Where two pieces of a robot arm are screwed together, eight screw heads lie in a shallow groove round the joint. A removable cover has to keep dust and splashes off them and leave no edge to catch a hand.

- Groove: 80 mm in diameter, 9 mm long, open at one end. Its closed shoulder is the datum.
- M3 countersunk heads, just below the surface, centred 4.5 mm from the shoulder.
- The next piece starts 9.5 mm from the shoulder. At some joints it turns at up to 180°/s and mustn't be touched.
- The bodies beside the groove are 83 to 86 mm in diameter. The cover goes on over them and comes off for service, by hand.
- Nothing may stand out beyond 88 mm.
- 600 a year.

A stretched rubber ring needs no fastener and comes off by hand. I choose silicone, which stretches easily and stands wiping.

The bore is 78.2 mm, so in the 80 mm groove the band stays stretched by 2.3% and grips. To get there it passes over an 86 mm body, a stretch of 10%, which silicone takes without harm. The free outside of 84.5 mm grows to about 86.2 mm in the groove. That is level with the largest neighbour and 1.6 mm above the smallest, a soft step that doesn't catch a hand.

It is 8.8 mm wide, and the stretch narrows it to 8.7 mm. The screws' countersinks set this width: they are 7 mm wide and reach 8.0 mm from the shoulder. A band of 8.1 mm would narrow to the same 8.0 mm, with nothing to seal on beyond them, and splashes could get in. This one reaches 0.7 mm past the countersinks and still ends 0.8 mm before the next piece, which can turn without rubbing.

The section is a plain rectangle, so the bands are simply cut from silicone tube. For 600 a year that saves a mould.

The part in OpenSCAD (millimetres):

```openscad
// Large seam band. The groove's shoulder is at z = -9.5, and the next piece starts at z = 0.

$fn = 192;

band_d = 84.5;
band_gap = 0.7;
lip = 9.5;
groove_d = 80;
band_bore = round(0.978 * groove_d * 10) / 10;  // the band is stretched into its groove

// A plain ring.
module band(inner, outer, z0, z1) {
    rotate_extrude()
        translate([inner / 2, z0])
            square([(outer - inner) / 2, z1 - z0]);
}

band(band_bore, band_d, -lip, -band_gap);  // wide enough to seal beyond the screws' countersinks
```
